Lower chassis of a toy truck that stands up as a robot. 100,000 a year. Millimetres from the floor under the rear axle: X forward, Y left, Z up.

- Drive gearbox: 8.4 bearing bosses at X 0, Z 22, Y ±37; ears at X −17, Y ±20.5, Z 43.
- Its two motors, 20 across, lie crosswise at X −35.5, Z 31.8; rear ends at Y ±43.2, held by the tray.
- Idle axle, 3 across: X 51.5, Z 22, floats up 2.4.
- Rear body: bosses at X −17 and 62, Y ±32.4, Z 43.5.
- Lift gearbox ears: X 13.5 and 45, Y ±32.4, Z 32.5.
- Legs: 3 mm pin at X 79, Z 28, outside Y ±26; rests at X 139, Y ±11.4, Z 19.6.
- Swivel wheel: 3 mm pin at X 136, top Z 14, sweep 21.
- Foot cover: X 108, Z 15.
- Cell 14.5 × 52, crosswise at X 26, changed from below; plug at X 36.6, Y 16.
- Switches: 6.6 × 12.7 at X 47, Y 16; 5.3 × 13.3 at X 71 and 91, Y 16.2, Z 12.5.

Wheel hubs stand 75.4 apart. The swivel carries 4 N. Catch the robot when it rocks back 5°.

Gearboxes, idle axle, switches and legs go in from above, so this is an open tray, injection moulded in ABS and parted along its rim. The axle slots open upward. Their edges, and those of the notches at tail and tongue, lean 3° or more, so the mould halves close on them without scraping. Only the ankle holes need core pins from the side.

The floor is 1.5 mm thick and the sides 1.15 mm. In front the tray narrows to a tongue 27 mm wide, which ends in a cup for the swivel wheel. The tongue is only 7 mm deep, so two 1.1 mm ribs stiffen it against the swivel's 4 N. They run forward from the battery bay, 10 mm high there and 5.5 mm near the cup.

The outer screw towers stand close to the side walls and are webbed to them. The cell lies in a bay closed from below, with a seat for a threaded insert. A skid under the tail, about 3.4 mm off the floor, touches down at 5°.

CAD program (build123d, mm):

```python
"""Base tray."""

import math
from build123d import *

WALL = 1.5
SKIN = 1.15
RIB = 1.1
DRAFT = 1.0
BORE_DRAFT = 0.6
SHUT_DRAFT = 3.0  # edges of notches and steps, along which the halves of a mould shut on each other
CORNER_R = 0.6
PLAY = 0.2  # running fits, on the diameter
GRIP = 0.04  # press fits, on the diameter
SCREW_D, PILOT_D, CLEAR_D, HEAD_ROOM_D = 2.3, 1.8, 2.6, 5.0
BOSS_D, TOWER_D, PILOT_DEPTH = 4.4, 7.4, 7.5
GLUE = 0.2
PIN_D = 3.0
AXLE_Z = 22.0
DRIVE_AXLE = (0.0, AXLE_Z)
MID_AXLE = (51.5, AXLE_Z)
LIFT = 75.0
ANKLE = (79.0, 28.0)
LEG_Y = 26.0
RAIL_Y1 = 33.5
BELLY_Z, TRAY_Y, SPLIT_Z = 8.0, 37.6, 43.5
TAIL_X = -52.0
FENDER_X1 = 74.0
TONGUE_Z, TONGUE_Y, TRAY_TAIL_Z = 15.0, 14.0, 33.5
AXLE_SLOTS = [(DRIVE_AXLE, 4.3), ((MID_AXLE[0], MID_AXLE[1] + 0.1), 1.6)]  # centre and radius
BODY_SCREWS = [(x, y) for x in (-17.0, 62.0) for y in (-32.4, 32.4)]
BOARD_SCREWS, BOARD_Z = [(-17.0, -20.5), (-17.0, 20.5)], 45.0
LIFT_SCREWS = [(x, y) for y in (-32.4, 32.4) for x in (13.5, 45.0)]
LIFT_EAR_Z = 32.5
HEEL_X, HEEL_Y, HEEL_Z = -42.0, 5.0, 3.0  # the skid that catches the standing robot at 5 degrees
BAY_X0, BAY_X1, BAY_Y, BAY_Z = 18.5, 40.0, 26.5, 24.7
BAY_DOOR_Y0 = -31.5
BAY_DOOR_Y1 = 34.0
BAY_HOOK_W = 10.0
BAY_SCREW, BAY_SCREW_D, INSERT_D, INSERT_L, KEEPER_D, KEEPER_T = ((BAY_X0 + BAY_X1) / 2, 30.3), 2.5, 3.5, 4.0, 5.0, 0.5  # M2.5
BAY_PLUG_AT, BAY_PLUG_W, BAY_PLUG_L = (36.6, 16.0), 4.2, 6.0
POWER_SWITCH_AT, POWER_STROKE = (47.0, 16.0), 2.2
POWER_L = 12.7
POWER_W = 6.6
POWER_KNOB = 3.9
SWIVEL_AT = (136.0, 0.0)
SWIVEL_Z = 14.0
SWIVEL_BUSH = 5.6
KNEE_REST, KNEE_Z = (139.0, 11.4), 19.6  # the legs' lower stop
FEET_SCREW = (108.0, 0.0)
KEEL_Y, KEEL_Z = 4.2, 19.5  # two ribs that carry the tongue, from the battery bay to the swivel's cup
LIMIT_Y, LIMIT_Z, LIMIT_PRESS = 16.2, 12.5, 1.4  # 0.6 past its click and 0.8 short of its end
LIMIT_L = 13.3
LIMIT_W = 5.3
LIMIT_H = 6.5
PLUNGER_H = 2.2
TAIL_R, TAIL_NOSE_R = 10.0, 2.0
MOTOR_L = 25.0
DRIVE_MOTOR = (-35.5, 31.8)
DRIVE_MOTOR_Y = 16.2


def spot(axis, u, v, w):
    """The point (u, v) of a sketch that lies across the axis at w."""
    return Vector({"x": (w, u, v), "y": (u, w, v), "z": (u, v, w)}[axis])


def polar(centre, r, angle):
    return (centre[0] + r * math.cos(math.radians(angle)), centre[1] + r * math.sin(math.radians(angle)))


def rect(u0, u1, v0, v1, r=0):
    return [(u0, v0, r), (u1, v0, r), (u1, v1, r), (u0, v1, r)]


def around(at, du, dv, r=0):
    return rect(at[0] - du / 2, at[0] + du / 2, at[1] - dv / 2, at[1] + dv / 2, r)


def symmetric(half, across=1):
    """Half an outline, closed by its mirror image in the first or second coordinate."""
    return half + [tuple(-c if i == across else c for i, c in enumerate(p)) for p in half[::-1] if p[across]]


def outline(axis, corners, w, inset=0, least=0.5):
    """A closed sketch through corners (u, v) or (u, v, radius), moved in by inset."""
    points = [Vector(c[0], c[1]) for c in corners]
    turn = math.copysign(1, sum(a.cross(b).Z for a, b in zip(points, points[1:] + points[:1])))
    arcs = []
    for k, corner in enumerate(corners):
        a, b = (points[k] - points[k - 1]).normalized(), (points[(k + 1) % len(points)] - points[k]).normalized()
        bend = math.atan2(a.cross(b).Z, a.dot(b))
        tip = points[k] + Vector(-a.Y - b.Y, a.X + b.X) * (turn * inset / (1 + a.dot(b)))
        r = max(corner[2] - inset * math.copysign(1, bend * turn), least) if corner[2:] and corner[2] else 0
        reach = r * math.tan(abs(bend) / 2)
        middle = tip + (b - a).normalized() * (r / math.cos(bend / 2) - r) if r else tip
        arcs.append([spot(axis, p.X, p.Y, w) for p in (tip - a * reach, middle, tip + b * reach)])
    edges = []
    for arc, following in zip(arcs, arcs[1:] + arcs[:1]):
        if arc[0] != arc[2]:
            edges.append(Edge.make_three_point_arc(*arc))
        if arc[2] != following[0]:
            edges.append(Edge.make_line(arc[2], following[0]))
    return Wire(edges)


def prism(axis, corners, a, b, draft=DRAFT, inset=0, edge=0):
    """The sketch extruded from a, where it has its size, to b, narrowing by the draft; edge rounds the rim at b."""
    way = spot(axis, 0, 0, b - a).normalized()
    solid = Solid.extrude(Face(outline(axis, corners, a, inset, 0.3 + abs(b - a) * math.tan(math.radians(draft)))), way * abs(b - a))
    if draft:
        sides = [f for f in solid.faces() if abs(f.normal_at().dot(way)) < 0.5]
        solid = solid.draft(sides, Plane(spot(axis, 0, 0, a), z_dir=way), draft)
    if edge:
        solid = solid.fillet(edge, solid.faces().sort_by(Axis((0, 0, 0), way))[-1].edges())
    return solid


def slab(profile, y0, y1, base, inset=0, draft=DRAFT):
    """A side profile from y0 to y1, whose flanks lean in above the height base."""
    solid = prism("y", profile, y0 + inset, y1 - inset, 0, inset)
    return solid.draft(solid.faces().filter_by(Plane.XZ), Plane.XY.offset(base), draft)


def peg(axis, at, d, a, b, draft=BORE_DRAFT):
    """A round boss or core pin from a, where it is d across, to b."""
    plane, length = Plane(spot(axis, *at, a), z_dir=spot(axis, 0, 0, b - a)), abs(b - a)
    if not draft:
        return Solid.make_cylinder(d / 2, length, plane)
    return Solid.make_cone(d / 2, d / 2 - length * math.tan(math.radians(draft)), length, plane)


def turned(axis, at, profile):
    """A profile of (radius, place on the axis[, corner radius]) revolved about the axis through at."""
    face = Face(outline("y", profile, 0))
    return Plane(spot(axis, *at, 0), z_dir=spot(axis, 0, 0, 1)).location * Solid.revolve(face, 360, Axis.Z)


def socket(axis, at, d, a, b, lead=0.3, draft=0):
    """A seat from its mouth at a to b, where it is d across, with a lead-in."""
    way, mouth = math.copysign(1, b - a), d / 2 + abs(b - a) * math.tan(math.radians(draft))
    return turned(axis, at, [(0, a), (mouth + lead, a), (mouth, a + way * lead), (d / 2, b), (0, b)])


def pilot(axis, at, mouth, way, depth=PILOT_DEPTH):
    """The cored hole of a tapping screw."""
    end, r = mouth + way * depth, PILOT_D / 2 + 0.04
    return turned(axis, at, [(0, mouth), (SCREW_D / 2, mouth), (r, mouth + way * 0.3), (r - depth / 100, end), (0, end)])


def tower(axis, at, root, tip):
    return peg(axis, at, TOWER_D + 0.02 * abs(tip - root), root, tip)


def counterbore(axis, at, outside, tip):
    """The well for a screw's head and driver inside a tower, with the hole through its floor."""
    floor = tip - math.copysign(WALL, tip - outside)
    mouth = HEAD_ROOM_D / 2 + 0.01 * abs(floor - outside)
    return turned(axis, at, [(0, outside), (mouth, outside), (HEAD_ROOM_D / 2 - 0.05, floor), (CLEAR_D / 2, floor), (CLEAR_D / 2, tip), (0, tip)])


def coring(axis, at, outside, tip):
    """The core that hollows a tall screw boss from behind, and its pilot."""
    way = math.copysign(1, outside - tip)
    return [peg(axis, at, HEAD_ROOM_D, outside, tip + way * (PILOT_DEPTH + WALL)), pilot(axis, at, tip, way)]


def taper(length, draft=BORE_DRAFT):
    """What a face leans in over a length."""
    return abs(length) * math.tan(math.radians(draft))


def both(*solids):
    """On the left and on the right."""
    return [side for solid in solids for side in (solid, solid.mirror(Plane.XZ))]


def join(*solids):
    add(list(solids))


def cut(*solids):
    add(list(solids), mode=Mode.SUBTRACT)


def keep(solid):
    add(solid, mode=Mode.INTERSECT)


def round_corners(builder, reach=0.1, **zone):
    """Rounds the inside corners of over 50 degrees in a zone: x, y and z are each a range."""
    ranges = [(spot(axis, 0, 0, 1), *(at if isinstance(at, tuple) else (at - reach, at + reach))) for axis, at in zone.items()]
    sides = {}
    for face in builder.faces():
        for edge in face.edges():
            if all(low < way.dot(edge @ t) < high for way, low, high in ranges for t in (0, 0.5, 1)):
                sides.setdefault(edge, []).append(face.normal_at(edge @ 0.5))
    fillet([edge for edge, (first, *second) in sides.items() if second and first.cross(second[0]).dot(edge % 0.5) < 0 and first.get_angle(second[0]) > 50], CORNER_R)


PRESSED_Z = LIMIT_Z + LIMIT_H + PLUNGER_H - LIMIT_PRESS
TAIL_ANGLE = 180 + math.degrees(math.asin((ANKLE[1] - PRESSED_Z - TAIL_NOSE_R) / TAIL_R)) - LIFT
TRUCK_SWITCH, ROBOT_SWITCH = (ANKLE[0] + 12, LIMIT_Y), (polar(ANKLE, TAIL_R, TAIL_ANGLE + LIFT)[0], LIMIT_Y)


def axle_slot(at, r):
    """A slot with a round bottom, which opens upward."""
    (x, z), top = at, SPLIT_Z + 6
    half = r * math.tan(math.radians(45 - SHUT_DRAFT / 2))
    mouth = half + taper(top - z + r, SHUT_DRAFT)
    return [(x - half, z - r, r - 0.05), (x + half, z - r, r - 0.05), (x + mouth, top), (x - mouth, top)]


def tray_skin(inset=0):
    """The outside of the base tray, or with an inset the room in it."""
    top = SPLIT_Z + 2 * inset
    bottom = BELLY_Z + (WALL - inset if inset else 0)
    belly = [(-50.4, 34), (-45.3, 20.6), (-37, 20.6), (-16 - (bottom - BELLY_Z) * 21 / (20.6 - BELLY_Z), bottom), (160, bottom), (160, 60), (-50.5, 60)]
    heel = [(HEEL_X - 0.6, 23), (HEEL_X, HEEL_Z - 0.3, 3), (-14, BELLY_Z + 0.6), (-14, 23)]
    nose = SWIVEL_AT[0] + TONGUE_Y
    plan = symmetric([(-55, TRAY_Y), (97, TRAY_Y, 6), (100, TONGUE_Y, 4), (nose, TONGUE_Y, TONGUE_Y - 0.5)])
    rear = [(-55, 20.6), (-25.1, 20.6), (-22.2, top), (-55, top)]
    with BuildPart() as skin:
        add(prism("z", plan, SPLIT_Z, 0, DRAFT, inset))
        add(prism("y", rear, -50, 50, 0, inset) & prism("z", rect(-60, 0, -46.9, 46.9), SPLIT_Z, 0, DRAFT, inset))
        keep(prism("y", belly, -50, 50, 0, inset))
        add(slab(heel, -HEEL_Y, HEEL_Y, 23, inset, -2))
    return skin.part


def tray_notches():
    """What is taken out of the tray's rim, seen from the side: at the tail, over the tongue, and for both axles."""
    x, top = FENDER_X1 - 2.1, SPLIT_Z + 6
    return [[(-80, TRAY_TAIL_Z), (-25.1, TRAY_TAIL_Z), (-23, top), (-80, top)],
            [(x - taper(top - SPLIT_Z, SHUT_DRAFT), top), (x + taper(SPLIT_Z - TONGUE_Z, SHUT_DRAFT), TONGUE_Z), (180, TONGUE_Z), (180, top)], *[axle_slot(*slot) for slot in AXLE_SLOTS]]


def bay_door_outline():
    return rect(BAY_X0 - 1, BAY_X1 + 1, BAY_DOOR_Y0, BAY_DOOR_Y1, 2)


def ankle_socket():
    """The hole through which the ankle pin goes in, from outside."""
    return socket("y", ANKLE, PIN_D + 0.1, -RAIL_Y1 - 0.1, -LEG_Y, 0.5)


floor = BELLY_Z + WALL
x, z = ANKLE
lug = [(x - 7, floor - 0.5), (x - 4.6, z + 4.6, 4.3), (x + 4.6, z + 4.6, 4.3), (x + 6, floor - 0.5)]
bay = rect(BAY_X0, BAY_X1, -BAY_Y, BAY_Y, 1)
bay_rim = bay_door_outline()
hook = rect(BAY_SCREW[0] - BAY_HOOK_W / 2 - 0.3, BAY_SCREW[0] + BAY_HOOK_W / 2 + 0.3, BAY_DOOR_Y0 - 2, -BAY_Y - 1.6)
limits = [around(at, LIMIT_W + GLUE, LIMIT_L + GLUE) for at in (TRUCK_SWITCH, ROBOT_SWITCH)]
keel = [(BAY_X1, floor - 0.5), (BAY_X1, KEEL_Z), (x - 7, KEEL_Z, 6), (x + 6, TONGUE_Z, 6), (SWIVEL_AT[0] - 11, TONGUE_Z), (SWIVEL_AT[0] - 11, floor - 0.5)]
with BuildPart() as tray:
    add(tray_skin())
    cut(tray_skin(SKIN))
    cut(*[prism("y", notch, -50, 50, 0) for notch in tray_notches()])
    round_corners(tray, x=(TAIL_X, -25.5), z=(21, SPLIT_Z + 1))
    for side in (1, -1):
        round_corners(tray, 0.5, x=(TAIL_X, -20), y=side * TRAY_Y)
    round_corners(tray, z=(floor - 0.1, 22))
    # battery bay with the rebate of its door, and the cup of the swivel wheel
    join(prism("z", bay, floor, BAY_Z + SKIN, DRAFT, -SKIN), prism("z", bay_rim, floor - 0.5, floor + WALL, DRAFT, -1.2),
         peg("z", BAY_SCREW, 2 * INSERT_D + 0.2, floor, floor + 9),
         peg("z", SWIVEL_AT, 25.6, floor - 0.5, SWIVEL_Z + WALL), peg("z", SWIVEL_AT, 6.2, SWIVEL_Z, SWIVEL_Z + SWIVEL_BUSH), *both(peg("z", KNEE_REST, 3, SWIVEL_Z + 0.6, KNEE_Z)))
    # ankle lugs, towers, and the seats of switches and motors
    towers = [(at, SPLIT_Z) for at in BODY_SCREWS] + [(at, BOARD_Z - 2) for at in BOARD_SCREWS] + [(at, LIFT_EAR_Z) for at in LIFT_SCREWS]
    join(*both(slab(lug, LEG_Y + 0.1, RAIL_Y1 + taper(z - floor), floor, draft=BORE_DRAFT)), *[tower("z", at, BELLY_Z, top) & tray_skin() for at, top in towers],
         *[prism("z", around((u, math.copysign(35.7, v)), 5.4, 3), BELLY_Z, top, BORE_DRAFT) & tray_skin() for (u, v), top in towers if abs(v) > 30],
         peg("z", FEET_SCREW, BOSS_D + 0.3, floor - 0.5, TONGUE_Z),
         *[prism("z", around(at, LIMIT_W + 2.6, LIMIT_L + 2.6), floor - 0.5, LIMIT_Z + 2.5) for at in (TRUCK_SWITCH, ROBOT_SWITCH)],
         prism("z", around(POWER_SWITCH_AT, POWER_W + 2.6, POWER_L + 2.6), floor - 0.5, floor + 3),
         *both(prism("z", around((DRIVE_MOTOR[0], DRIVE_MOTOR_Y + MOTOR_L + 3.7), 4, 3), 18, TRAY_TAIL_Z, BORE_DRAFT) & tray_skin()))
    round_corners(tray, x=(x - 13, FEET_SCREW[0] + 3), z=floor)
    # The keels pass under the middle axle and the feet.
    join(*both(slab(keel, KEEL_Y - RIB / 2, KEEL_Y + RIB / 2, floor, draft=BORE_DRAFT)))
    round_corners(tray, x=(BAY_X1, SWIVEL_AT[0]), y=(-KEEL_Y - RIB, KEEL_Y + RIB), z=floor)
    cut(prism("z", bay, floor, BAY_Z, edge=CORNER_R), prism("z", bay_rim, BELLY_Z, floor), prism("z", hook, floor, floor + 3, 0),
        peg("z", BAY_SCREW, KEEPER_D + 0.5, floor, floor + KEEPER_T + 0.1), socket("z", BAY_SCREW, INSERT_D, floor + KEEPER_T + 0.1, floor + INSERT_L + 1), peg("z", BAY_SCREW, BAY_SCREW_D + 0.4, floor, floor + 7.6),
        prism("z", around(BAY_PLUG_AT, BAY_PLUG_W + GLUE, BAY_PLUG_L + GLUE), BAY_Z - 1, BAY_Z + 3, 0),
        peg("z", SWIVEL_AT, 22.8, BELLY_Z, SWIVEL_Z), peg("z", SWIVEL_AT, PIN_D + PLAY, SWIVEL_Z, SWIVEL_Z + SWIVEL_BUSH, 0),
        peg("y", ANKLE, PIN_D - GRIP, LEG_Y, 35, 0), ankle_socket(), *both(prism("z", rect(x - 4.4, x + 4, LEG_Y + 1.6, RAIL_Y1 - 1.3, 1), BELLY_Z, z - 4, BORE_DRAFT)),
        *[counterbore("z", at, BELLY_Z, SPLIT_Z) for at in BODY_SCREWS], *[hole for at, top in towers[4:] for hole in coring("z", at, BELLY_Z, top)],
        pilot("z", FEET_SCREW, TONGUE_Z, -1, 6.05), *[prism("z", seat, LIMIT_Z, LIMIT_Z + 5, 0) for seat in limits],
        *[prism("z", around(at, 2.4, LIMIT_L + 4), LIMIT_Z + 3, floor, BORE_DRAFT) for at in (TRUCK_SWITCH, ROBOT_SWITCH)],
        prism("z", around(POWER_SWITCH_AT, POWER_W + GLUE, POWER_L + GLUE), floor, floor + 4, 0),
        prism("z", around(POWER_SWITCH_AT, POWER_KNOB + 0.6, POWER_KNOB + POWER_STROKE + 0.6), BELLY_Z, floor + 1, 0))
    round_corners(tray, x=(FEET_SCREW[0], 160), z=SWIVEL_Z)
    round_corners(tray, y=(-4, 4), z=SWIVEL_Z + WALL)

result = tray.part
```
